This leg carries one end of the front payload bridge on a small tracked robot. Datum: the ground on the centreline, x outward, z up.

Above, it joins a steel tube beam 38.1 mm wide and 22.2 mm deep, whose top is at z 230 and ends at x 114. The beam's end can be cut to suit. Below, it stands on the hull's steel floor at z 73.9, which runs out to a welded side plate at x 165.

On the way down it must pass outside a tray whose side is at x 113 up to z 159. It must also stay inside the track's upper run, which starts at x 140 and lies between z 188 and 210. Take the whole payload, 981 N, on one leg. It lives outdoors in mud. We build 1,200 a year.

The foot should stand close to the side plate, but a vertical leg there would run into the track. I lean the leg out 18 degrees. It clears the tray's top edge by 0.7 mm, passes the track's lower face 12 mm inboard, and lands between x 141 and 165, right beside the plate.

It is S355 tube of the beam's own section, 38.1 x 22.2 mm with 2 mm walls, so the joint closes all round. The beam end is mitred at 36 degrees, half the 72 degrees that the tube turns through, and the foot is cut at 18 degrees to sit level. Two saw cuts make the part, 152.5 mm long on its centreline.

With 981 N on a foot 47 mm outboard of the beam joint, the bending moment is 46 N m. On a section modulus of about 1,500 mm³ that is 31 MPa, far below yield.

CAD program (build123d, mm):

```python
"""Front leg, drawn lying down: x runs along its centreline from the middle of the beam joint (x 105.9, z 218.9 in the brief) to the foot, and z points to its outboard side."""

from math import cos, radians, tan
from build123d import *

HEIGHT = 230
CLEARANCE = 72
SHEET = 1.9
FLOOR_Z = CLEARANCE + SHEET
DECK_Z = 138
TUBE_W, TUBE_H, TUBE_WALL, TUBE_R = 38.1, 22.225, 2, 4  # 1 1/2 x 7/8 inch
LEG_LEAN = 18
MITRE = (90 - LEG_LEAN) / 2
BEAM_Z = HEIGHT - TUBE_H / 2
FRONT_LEG_L, REAR_LEG_L = ((BEAM_Z - foot) / cos(radians(LEG_LEAN)) for foot in (FLOOR_Z, DECK_Z))


def outline(points, plane=Plane.XZ, radius=0):
    with BuildSketch(plane) as sketch:
        Polygon(*points, align=None)
        if radius:
            fillet(sketch.vertices(), radius)
    return sketch.sketch


length = FRONT_LEG_L
start = MITRE
end = LEG_LEAN

a, b = (TUBE_H * tan(radians(angle)) for angle in (start, end))
with BuildPart() as piece:
    with BuildSketch(Plane.YZ.offset(-TUBE_H)):
        RectangleRounded(TUBE_W, TUBE_H, TUBE_R)
        RectangleRounded(TUBE_W - 2 * TUBE_WALL, TUBE_H - 2 * TUBE_WALL, TUBE_R - TUBE_WALL, mode=Mode.SUBTRACT)
    extrude(amount=length + 2 * TUBE_H)
    extrude(outline([(a, -TUBE_H), (length - b, -TUBE_H), (length + b, TUBE_H), (-a, TUBE_H)]), amount=TUBE_W, both=True, mode=Mode.INTERSECT)

result = piece.part
```
